- Front wheel of a small tool that carries a network patch lead on a robot's shoulder. The lead hangs down behind the wheel's middle and must neither jump out sideways nor rub on a fixed part.
- Datum: the tool's middle plane, x = 0, on the wheel's axle.
- A fixed carrier has its inner face at x = 8.5; the lead's path is 17 mm wide, from there to x = -8.5.
- The carrier's hub, 57 across, reaches from that face to x = -7.5. Its middle lies 53 mm behind the axle and 1.5 below, so it closes the path 24.5 mm behind the axle.
- Pin: 7.9 mm, steel, fixed in the carrier. Its head, 13 across and 2 thick, holds the wheel at x = -17, and a 4 mm high screw head stands on that.
- A second roller, 60 across with a 38 mm neck for the lead, turns 67.8 mm away, 54 behind and 41 above.
- Room: the wheel may reach x = -40.
- Load: the lead's weight, under 2 N; turned slowly, dry. 200 a year.

The load is tiny, so the lead's path decides the shape. I make drum, neck and flange in one piece, so all three turn with the lead where it touches them. Acetal runs dry on the steel pin without a bearing, and the whole form is turned from rod.

The neck is 13 across, which leaves 2.5 mm round the 8 mm bore and as much room as possible for the lead. With its flange it is 16.7 long and ends 0.3 short of the carrier, so the wheel turns freely.

The drum is 60 across and 29.5 wide. It stands 23.5 mm above the neck and keeps the lead from slipping off sideways, and it clears the second roller by 7.8 mm and the hub's end by at least 0.7 mm.

The neck ends in a flange, because a plain neck would let the lead rub on the carrier's fixed face. The flange is 46 across, which clears the hub by 1.5 mm, and 2 thick, which leaves room to chamfer its edges where the lead runs over them. It holds the lead at least 2 mm off that face beside the wheel, and leaves it 14.7 mm. Higher up, at the second roller, the lead can still rub on the face, so I ask that roller's designer for a flange too; the hub must make room for it.

The wheel can't keep the lead off the hub. With the tool level, the lead drops from the second roller's neck onto the hub, which stands 10.5 mm further forward. So I ask the shoulder's programmer to carry the tool 20 degrees nose down; the shoulder allows 30. There the lead falls 17.7 mm behind the axle and the hub begins 21.8 mm behind it, so the lead hangs 4.1 mm clear. Under 14 degrees it still touches the hub.

A cup 53 across and 21 deep lightens the drum and sinks the pin's head and its screw well below the outer face. It leaves a 3.5 mm rim and an 8.5 mm web. With the neck, the bore is 25.2 long, about three times its diameter, so the wheel doesn't wobble.

The model, in FreeCAD:

```python
"""Bogie wheel."""

import FreeCAD as App
import Part
from FreeCAD import Vector

ROLLER_D = 60
CUP_D = 53
BOGIE_NECK_D = (13, 38)
BOGIE_FLANGE = (46, 2)  # ends the wheel's neck, between the lead and the carrier's face
BOGIE_W = 76
BOGIE_WAIST = 17
BOGIE_CUP_DEPTH = 21
BOGIE_FLOAT = 0.3
BOGIE_PIN_D = 8


def turned_outline(outside, inside, z, edge):
    """Half section (r, z) from steps (diameter, length), counted up from z; outer corners are chamfered, but not beside narrow grooves."""
    walls = []
    for steps in (outside, inside):
        walls.append([])
        at = z
        for d, length in steps:
            walls[-1] += [Vector(d / 2, 0, at), Vector(d / 2, 0, at + length)]
            at += length
    ring, points = walls[0] + walls[1][::-1], []
    for a, b, c in zip(ring[-1:] + ring[:-1], ring, ring[1:] + ring[:1]):
        sharp = (b - a).cross(c - b).y < 0 and b.x > 0 and min((b - a).Length, (c - b).Length) >= 2 * edge
        points += [b + (a - b).normalize() * edge, b + (c - b).normalize() * edge] if sharp else [b]
    return points


def turn(outline):
    section = Part.Face(Part.makePolygon(outline + outline[:1]))
    return section.revolve(Vector(0, 0, 0), Vector(0, 0, 1), 360)


BOGIE_DRUM_W = (BOGIE_W - BOGIE_WAIST) / 2
BOGIE_NECK_L = BOGIE_WAIST - BOGIE_FLOAT
BOGIE_NECK = [(BOGIE_NECK_D[0], BOGIE_NECK_L - BOGIE_FLANGE[1]), BOGIE_FLANGE]
BOGIE_WHEEL = turned_outline([(ROLLER_D, BOGIE_DRUM_W), *BOGIE_NECK],
                             [(CUP_D, BOGIE_CUP_DEPTH), (BOGIE_PIN_D, BOGIE_DRUM_W - BOGIE_CUP_DEPTH + BOGIE_NECK_L)], -BOGIE_W / 2, 0.8)


def make_bogie_wheel():
    """z runs along the axle and is the brief's x. The lead hangs down behind its slim neck, which keeps it in the waist; the flange keeps it off the carrier's face."""
    return turn(BOGIE_WHEEL)


result = make_bogie_wheel()
Part.show(result)
```
